An infrared sensor forms one hand of a toy robot, and this is its rear wall, which fixes it to the forearm and carries its circuit board. With the forearm's end face as datum and the sensor's axis as centre, the forearm has two 4.8 mm holes at least 7.5 mm deep, at (−8, 0) and (8, −3.9) mm. The sensor's ABS housing is a hexagonal tube, 24 mm across flats outside and 21 inside, that starts 1.5 mm from the datum. The board, a hexagon 19 mm across flats, has its rear face at 15 mm. A lead enters on the axis with a grommet for a 4 mm hole in a 1.2 mm wall, its flange 5.2 mm wide. The arm yields at about 2 N on the tip, 36 mm out. 20,000 a year are wanted.

The housing is ABS, so this piece is too: solvent cement then fuses them. It is moulded in one, with plate, pegs and posts all along the pull, in a mould without slides.

Two hollow pegs, 7 mm long, plug into the forearm. They are 4.7 mm across with four narrow ribs at 4.89, so only the ribs squeeze in the 4.8 mm holes. The pegs lie only 3.9 mm apart in height, so the tip load asks at most 2 × 36 / 3.9 = 18 N of a peg, and each should take about 30.

A hexagonal spigot, 20.95 mm across flats and 2 mm long, enters the 21 mm tube and leaves 0.05 mm for cement. It also settles the sensor's angle.

Three posts on an 8 mm radius carry the board at 15 mm. Round the lead's hole the plate is sunk from behind to the 1.2 mm that the grommet grips, in a recess 5.4 mm wide for its flange.

The part in CadQuery (millimetres):

```python
"""Infrared base."""

import math
import cadquery as cq

PITCH = 8
HOLE = 4.8
PEG_D, PEG_BORE, PEG_RIB = 4.7, 2.6, 0.4
PEG_LAND = 2.9
DRAFT = 1.0
FINE_DRAFT = 0.6
PRESS = 0.09
CEMENT = 0.05  # play of the spigots that are bonded with solvent cement, which fuses ABS to ABS


def turned(profile):
    """A solid of revolution about z from (radius, z) corners."""
    return cq.Workplane("XZ").polyline(profile).close().revolve(360, (0, 0, 0), (0, 1, 0))


def post(x, y, root, tip, d, draft=FINE_DRAFT):
    """A round boss or core hole along z, d across at its tip and wider at its root."""
    wider = abs(tip - root) * math.tan(math.radians(draft))
    return turned([(0, root), (d / 2 + wider, root), (d / 2, tip), (0, tip)]).translate((x, y, 0))


def peg(length, bore=PEG_BORE):
    """A hollow peg along +z. It has draft and a lead-in, and grips with the ribs at its root."""
    r, rib, draft = PEG_D / 2, (HOLE + PRESS) / 2, length * math.tan(math.radians(FINE_DRAFT))
    tip, mouth = r - draft, bore / 2 + draft
    ribs = cq.Workplane("XY").polarArray(r, 0, 360, 4).rect(1, PEG_RIB).extrude(length)
    ribs = ribs.intersect(
        turned([(0, 0), (rib, 0), (rib, PEG_LAND - 0.2), (r - 0.1, PEG_LAND + 0.4), (0, PEG_LAND + 0.4)])
    )
    tube = turned([(bore / 2, 0), (r, 0), (tip, length - 0.4), (tip - 0.25, length), (mouth, length)])
    return tube.union(ribs)


PANEL_EYE = (16, 12)
ARM_EYE = 3.9
LONG_PEG = 7
GROMMET_HOLE = 4
GROMMET_GRIP = 1.2
HEX_BACK = 24
HEX_BASE = 1.5
IR_BOARD_Z = 15
IR_PEGS = [(-PITCH, 0), (PANEL_EYE[0] - PITCH, -ARM_EYE)]


def hexagon(flats, root, tip, draft):
    """A hexagonal prism along z with its flats toward y, narrower at its tip."""
    corners = 1 / math.cos(math.radians(30))
    narrower = 2 * abs(tip - root) * math.tan(math.radians(draft))
    return (
        cq.Workplane("XY", origin=(0, 0, root))
        .polygon(6, flats * corners)
        .workplane(offset=tip - root)
        .polygon(6, (flats - narrower) * corners)
        .loft(ruled=True)
    )


def make_infrared_base():
    """Cemented into the body's back; two pegs fix it to the forearm and three posts carry the board."""
    base = hexagon(HEX_BACK, HEX_BASE, 0.05, DRAFT)
    base = base.union(hexagon(HEX_BACK - 3 - CEMENT, HEX_BASE, HEX_BASE + 2, FINE_DRAFT))
    base = base.cut(hexagon(HEX_BACK - 5.2, HEX_BASE + 2, HEX_BASE, DRAFT))
    hanging_peg = peg(LONG_PEG).rotate((0, 0, 0), (1, 0, 0), 180)
    for x, y in IR_PEGS:
        base = base.union(hanging_peg.translate((x, y, 0.05)))
    for way in (0, 120, 240):
        base = base.union(post(8, 0, HEX_BASE, IR_BOARD_Z, 2.2).rotate((0, 0, 0), (0, 0, 1), way))
    base = base.cut(cq.Workplane("XY").circle(GROMMET_HOLE / 2).extrude(HEX_BASE))
    return base.cut(cq.Workplane("XY").circle((GROMMET_HOLE + 1.4) / 2).extrude(HEX_BASE - GROMMET_GRIP))


result = make_infrared_base()
```
